- Carries the charging socket on a robot's tail and closes the service port behind it.
- Datum: centre of the port, a 36 mm hole in a flat, upright 5 mm wall.
- Four M4 threads in the wall at x = ±24, y = ±27. A 0.5 mm flat gasket goes between.
- Socket: M12 size, screwed in from outside on the port's centre by an M16 x 1.5 thread 8 mm long, with a 19 mm hexagon.
- Room: the flat wall ends 46 mm below the centre. A round switch of 64 mm diameter has its centre 42 mm to one side and 73 mm above.
- Loads: plugging by hand, and a tug on the charger lead.
- Outdoors, in rain and mud. 30 panels a year.

A small flat plate answers this: 62 x 70 mm, laser-cut from 4 mm 5052 and powder-coated. It overlaps the 36 mm port by 13 mm at the sides and 17 mm above and below, which gives the gasket a broad, unbroken land. The lower edge stays 11 mm clear of the end of the flat wall, and the corner next to the switch clears its rim by more than 7 mm.

The socket screws straight into an M16 x 1.5 thread in the middle, so it needs no nut behind the wall. At 4 mm the plate gives it 2.7 turns, enough for a plug that is worked by hand.

Four 4.5 mm holes take the M4 screws. With these out, the panel comes away with the socket still on it, and its solder joints can be reached from outside. The corners are rounded to 5 mm.

The part in CadQuery (millimetres):

```python
"""Tail panel."""

import cadquery as cq

CLEAR = {3: 3.4, 4: 4.5, 5: 5.5, 6: 6.6, 8: 9, 10: 11, 12: 12.5}  # ISO 273 clearance holes, but a closer one for M12
PANEL = (62, 70, 4)
PANEL_SCREWS = (48, 54)
PORT = 16  # M16 x 1.5 thread of the M12 panel sockets and glands

panel = (
    cq.Workplane("XY")
    .box(*PANEL, centered=(True, True, False))
    .edges("|Z")
    .fillet(5)
    .cut(cq.Workplane("XY").rarray(*PANEL_SCREWS, 2, 2).circle(CLEAR[4] / 2).extrude(PANEL[2]))
    .cut(cq.Workplane("XY").circle(PORT / 2).extrude(PANEL[2]))
)

result = panel
```
